- M6 screws clamp the corners of a drone's frame through hollow side beams. Something must carry the clamp force across the hollow, or the walls cave in.
- Datum: the beam's inner face. The beam is 25 mm wide; its outer wall is 5 mm thick at the screws, its inner wall 2 mm. Toward the beam's mid-height, the thick part's flat ends 3.6 mm from each screw's axis. The beam is 6061-T6.
- The inner wall can be drilled to suit. A cross beam's end or a 10 mm screw head presses there.
- Clamp force: up to 10 kN per screw.
- A cable duct inside the beam ends 8 mm from the nearest screw's axis.
- Damp, with fertiliser. 72,000 a year.

The force has to go straight from the inner face to the thick outer wall. So the sleeve passes through the inner wall and stands on the outer one: 25 - 5 = 20 mm long, ending flush with the beam. The thin wall then carries hardly any of it.

A 6.6 mm bore clears the screw. At 12 mm outside, with 0.3 mm broken edges, the end face has 68 mm². A 10 mm screw head covers only 44 mm² of it, where 10 kN makes 226 MPa. 7075-T6 yields near 500 MPa, so the length, which sets the joint, holds. It also weighs a third of steel, which counts on a drone. At the other end, the sleeve's edge overhangs the outer wall's flat. That leaves 55 mm², where 10 kN makes 182 MPa on average; the beam's 6061-T6 yields near 275 MPa, so the wall holds too. The 10 mm screw head rests fully on the end, and the outside stays 2 mm clear of the duct.

The shape is a plain ring, turned from bar and parted off. Tumbling finishes it. It is left bare, so corrosion in the damp must be tested.

The part in FreeCAD (millimetres):

```python
"""Crush sleeve. It stands on the beam's outer wall at z = 0; its top, at z = 20, is flush with the beam's inner face, the datum."""

import FreeCAD as App
import Part
from FreeCAD import Vector

BEAM_W = 25
BEAM_FLANGE = 5
CRUSH_D = 12  # sleeves that carry the corner bolts' load across the hollow beam


def ring(bore, d, z0, z1, edge):
    """A ring with broken outer edges."""
    disc = Part.makeCylinder(d / 2, z1 - z0, Vector(0, 0, z0))
    rims = [e for e in disc.Edges if isinstance(e.Curve, Part.Circle)]
    disc = disc.makeChamfer(edge, rims)
    return disc.cut(Part.makeCylinder(bore / 2, z1 - z0 + 2, Vector(0, 0, z0 - 1)))


result = ring(6.6, CRUSH_D, 0, BEAM_W - BEAM_FLANGE, 0.3)
Part.show(result)
```
